Keeps the mains side of a power supply's circuit board away from its earthed steel case. Datum: left wall's outside (x), inlet panel (y), case underside (z).

- Case inside: x 0.8 to 85.6, floor at z 0.8.
- Mains parts run from y 28 to 138; solder tails reach down to z 6.9 and a choke to z 5.5. Other live tails come within 2.6 of the left wall at z 12.9.
- Two board posts, at y 66, are already part of the floor. Each has a leg 9 wide and 0.8 thick, at x 15 and x 71.4, and a top plate reaching 7.1 from the leg towards the nearer wall.
- Under them are floor openings, y 59.5 to 72.5, from x 16.9 and 69.5 out to the walls and 2.3 up them. These must be covered.
- On the walls, keep below z 29.5 left and z 10.5 right.
- Two eyelets for a latch, 3.5 across, already stand 0.9 in from the right wall, at y 47.9, z 21.7 and y 63.2, z 18.5. The film must come down past them.
- Fitted from above and glued to the case; flame-retardant; 300,000 a year.

The difficulty is to pass the posts and still cover the holes beneath them. The answer is a window for each post, set 12 forward of it. The sheet drops over the posts 12 too far back, then slides forward and is glued there. Only a slot 3 wide follows each leg, and the window ends up over solid floor. A slit of about 1 mm beside each leg and a gap of about 3 x 2 at its front end stay open.

The material is PC V0 film, 0.4 thick, cut on a steel-rule die. Its two flaps are folded hot to an inside radius of 0.6.

The left flap rises to z 29, past the live tails. The right one stops at z 10 and begins at y 54. While the film is 12 too far back, that end is at y 66, so the flap comes down 1 behind the rear eyelet. It still covers the opening in the wall's foot.

The film runs from y 27.9 to 158, so it continues 20 past the mains side. The windows leave at least 0.4 round the posts.

Across its folds the film is 84.4 wide, 0.4 less than the room between the walls. At the full 84.8, a film folded slightly too wide would jam as it slides, or bow up off the floor. All the play is at the right. The left flap lies against its wall, because the sleeve of the fan's leads runs only 0.1 from it. A rubber air dam that stands across the film rides 0.15 up the right fold, which the rubber takes up.

CAD program (CadQuery, mm):

```python
"""Floor insulator. Lines the floor, most of the left wall and the foot of the right one. Its windows drop over the two posts; slid forward, it shuts their openings."""

import cadquery as cq

W = 86.4
H = 38.5
T, R = 0.8, 0.7  # sheet, inside bend radius
MID = T / 2
BAY_END = 27.9
POST_Y = 66
POST_X = 10.8
POST_W = 9
POST_BACK = 4.2
POST_AHEAD = 2.9
BOARD_X = (2.4, W - 2.4)
FILM_T = 0.4
FILM_R = 0.6
FLOOR_FILM_Y, FLAP_Z, RIGHT_FLAP_Y = (BAY_END, 158), (29, 10), 54
FILM_SLIDE, FILM_NECK, FILM_PLAY = 12, 3, 0.4


def block(x, y, z):
    """A box between three ranges."""
    size = [b - a for a, b in (x, y, z)]
    return cq.Workplane("XY", origin=(x[0], y[0], z[0])).box(*size, centered=False)


skin, half = T + FILM_T, POST_W / 2 + FILM_PLAY
leg = -POST_BACK - MID - R - FILM_PLAY
ahead = POST_AHEAD + FILM_PLAY

# the left flap lies against its wall; the right one stands off, so that the film can slide
outside = block((T, W - T - FILM_PLAY), FLOOR_FILM_Y, (T, FLAP_Z[0])).edges("|Y and <Z").fillet(FILM_R + FILM_T)
inside = block((skin, W - skin - FILM_PLAY), FLOOR_FILM_Y, (skin, H)).edges("|Y and <Z").fillet(FILM_R)

windows = (
    cq.Workplane("XY", origin=(W - POST_X, POST_Y, T))
    .polyline([
        (leg, -FILM_SLIDE - half),
        (ahead, -FILM_SLIDE - half),
        (ahead, -FILM_SLIDE + half),
        (leg + FILM_NECK, -FILM_SLIDE + half),
        (leg + FILM_NECK, half),
        (leg, half),
    ])
    .close()
    .extrude(FILM_T)
    .mirror("YZ", (W / 2, 0, 0), union=True)
)

liner = (
    outside.cut(inside)
    .cut(block((BOARD_X[1], W), FLOOR_FILM_Y, (FLAP_Z[1], H)))
    .cut(block((BOARD_X[1], W), (0, RIGHT_FLAP_Y), (0, H)))
    .cut(windows)
)

result = liner
```
